Timbers stand in ten columns in a magazine, and upright partitions at both ends keep the columns apart.

- Column pitch: 97 mm. Timbers: 85 mm wide, at worst 88.
- The partitions stand on a level plate, 175 mm wide, 66.7 mm above the floor, and end at 1,440 mm.
- Those at the back also touch a rear wall; those at the front have only the plate.
- Timbers are lowered in from above by hand and must find their slot.
- The timbers' weight rests elsewhere. Take 10 N of rubbing at the top, and now and then a harder knock.
- Hands reach along the edges. Damp hall.
- 22 per magazine, 4,400 a year.

I make it a plain strip, 160 mm wide, 1,373 high and 6.35 thick. That leaves a slot of 90.65 mm, so the widest timber has 2.65 mm of play.

The top is ground to a lead-in at 15° from both sides over the last 10 mm, down to a 1 mm edge. The slot's mouth is then 96 mm wide. The long edges are broken by 0.5 mm for the hands. Alone, this break would run out in the lead-in: the last 8 mm of each long edge and the rim of the 1 mm top edge would stay sharp, just where hands guide the timbers in. So these edges are broken too, after grinding, but by 0.3 mm: 0.5 mm from both sides would bring the top edge to a ridge.

The front strips are limber: standing on their foot alone, they move about 12 mm at the top under 10 N. A thicker strip would eat into the timber's play, so I accept this and let the full columns steady them. For knocks I choose S355 instead of S235, since it springs back from half as far again before it stays bent. The strips are cut by laser, and painted after welding.

The part in CadQuery (millimetres):

```python
"""Divider, drawn lying flat: its height runs along y, the foot at -y and the lead-in at +y, with the origin at mid-height on one face."""

import math
import cadquery as cq

EDGE_BREAK = 0.5
TOP_BREAK = 0.3  # round the lead-in, after grinding; 0.5 from both sides would bring the top edge to a ridge
RACK_HIGH = 1440
DIVIDER_WIDE, DIVIDER_T, DIVIDER_EDGE, DIVIDER_BEVEL = 160, 6.35, 1, 15  # the slots take a timber that is 3 over size, and the bevels lead it in
SILL = 57.15
SILL_PLATE_T = 9.53
SILL_TOP = SILL + SILL_PLATE_T
DIVIDER_HIGH = RACK_HIGH - SILL_TOP

side, top = (DIVIDER_T - DIVIDER_EDGE) / 2, DIVIDER_HIGH / 2
shoulder = top - side / math.tan(math.radians(DIVIDER_BEVEL))
divider = (
    cq.Workplane("YZ")
    .polyline([(-top, 0), (shoulder, 0), (top, side), (top, DIVIDER_T - side), (shoulder, DIVIDER_T), (-top, DIVIDER_T)])
    .close()
    .extrude(DIVIDER_WIDE / 2, both=True)
    .edges("|X and >Y")
    .chamfer(TOP_BREAK)
)
divider = divider.faces("|X").edges("not <Y").chamfer(TOP_BREAK)  # all but the foot; below the lead-in the wider break follows
strip = (
    cq.Workplane("XY")
    .box(DIVIDER_WIDE, DIVIDER_HIGH, DIVIDER_T, centered=(True, True, False))
    .edges("|Y")
    .chamfer(EDGE_BREAK)
)

result = divider.intersect(strip)
```
